This plate is the floor of a delivery drone's centre frame; 100 are needed a year. From its centre, x to the right and y to the tail, it takes M3 screws into four arm roots (on each diagonal at radii 121 and 139, 15.5 either side), eight spacers (±108, ±55; ±34, ±153), a power board (±42, ±54), a radio (±24, -115 and -137) and the nose (±64, -114; ±18, -154), and M4 screws into two leg sockets (x ±77.3 and ±93.3, y ±18) and four tray posts (±72, ±62). Leads in 11 mm grommets for 14 mm holes pass at (±67, ±42) and (±44, -117), the nose's inner face lies at y = -163, and at full thrust each arm root pulls outward with 680 N while battery, legs and a 5 kg parcel hang below, in salt air and showers.

The plate works mainly in tension between opposite arms, so a flat sheet does the job. I rout it from 2.5 mm phenolic laminate, which doesn't corrode and insulates under the power board.

Four M3 screws share each root's 680 N: 170 N on 3 × 2.5 mm is 23 MPa in bearing, which the laminate carries.

The outline is an octagon, 234 × 324 mm, with corners rounded to 5 mm. Its sloping sides lie square to the arms and leave material outside the outer root screws, and its front edge stays 1 mm inside the nose.

Holes are 3.4 mm for M3 and 4.5 mm for M4, so that many parts can be screwed on without fitting. The six lead holes are 14 mm for their grommets. There are no larger windows, so the floor also closes the electronics bay from below.

The part in build123d (millimetres):

```python
"""Lower plate."""

import math
from build123d import *

CLEAR = {2: 2.4, 3: 3.4, 4: 4.5, 5: 5.5}


def four(x, y):
    return [(x, y), (-x, y), (-x, -y), (x, -y)]


def pair(x, y):
    return [(x, y), (-x, y)]


ARM_Z = 405
PLATE, BAY = 2.5, 46
FLOOR_Z = ARM_Z - BAY / 2
LOWER_Z = FLOOR_Z - PLATE
LOWER_EDGE = [(44, -162), (117, -89), (117, 89), (44, 162)]
SIDE_SPACER, END_SPACER = (108, 55), (34, 153)
SPACERS = four(*SIDE_SPACER) + four(*END_SPACER)
NOSE_SCREWS = pair(64, -114) + pair(18, -154)
FOLD_R = 164
ROOT_SCREWS = [(x, y) for x in (-43, -25) for y in (15.5, -15.5)]
ARMS = {"front right": (-45, True, "CW", 87), "front left": (-135, True, "CCW", 117),
        "rear left": (135, False, "CW", -3), "rear right": (45, False, "CCW", 51)}
SPLAY, SKID_X, SKID_Z = 20, 218, 15
SOCKET_SCREWS = four(8, 18)


def leg_x(z):
    return SKID_X - (z - SKID_Z) * math.tan(math.radians(SPLAY))


TRAY_POSTS = four(72, 62)
POWER_SCREWS = four(42, 54)
RADIO_SCREWS = four(24, 11)
VIDEO_RADIO_Y = -126
SIDE_LEAD_HOLE, NOSE_LEAD_HOLE = (67, 42), (44, -117)
LEAD_HOLES = four(*SIDE_LEAD_HOLE) + pair(*NOSE_LEAD_HOLE)
LEAD_HOLE_D = 14
FROM_BASE = (Align.CENTER, Align.CENTER, Align.MIN)
CUT = Mode.SUBTRACT


def both_sides(half):
    return half + [(-p[0], *p[1:]) for p in reversed(half) if p[0]]


def outline(plane, corners, radius=0):
    """A polygon; a corner's third value is its own radius."""
    if sum(a[0] * b[1] - a[1] * b[0] for a, b in zip(corners, corners[1:] + corners[:1])) < 0:
        corners = corners[::-1]
    with BuildSketch(plane) as sketch:
        Polygon(*[c[:2] for c in corners], align=None)
        for c in corners:
            if r := c[2] if len(c) > 2 else radius:
                fillet(sketch.vertices().sort_by_distance((*c[:2], 0))[0], r)
    return sketch.sketch


def through(places, diameter, z=(-1, 10)):
    with Locations(*[(x, y, z[0]) for x, y in places]):
        Cylinder(diameter / 2, z[1] - z[0], align=FROM_BASE, mode=CUT)


def point(place, *xyz):
    return (place * Pos(*xyz)).position


FOLDS = [Pos(0, 0, ARM_Z) * Rot(0, 0, a) * Pos(FOLD_R, 0, 0) for a, *_ in ARMS.values()]
ROOT_HOLES = [tuple(point(fold, x, y, 0))[:2] for fold in FOLDS for x, y in ROOT_SCREWS]
SOCKET_HOLES = [(s * (leg_x(LOWER_Z) + x), y) for s in (1, -1) for x, y in SOCKET_SCREWS]
moved = lambda places, y: [(a, b + y) for a, b in places]

with BuildPart() as plate:
    extrude(outline(Plane.XY, both_sides(LOWER_EDGE), 5), PLATE)
    through(LEAD_HOLES, LEAD_HOLE_D)
    through(ROOT_HOLES + SPACERS + NOSE_SCREWS + POWER_SCREWS + moved(RADIO_SCREWS, VIDEO_RADIO_Y), CLEAR[3])
    through(SOCKET_HOLES + TRAY_POSTS, CLEAR[4])

result = plate.part
```
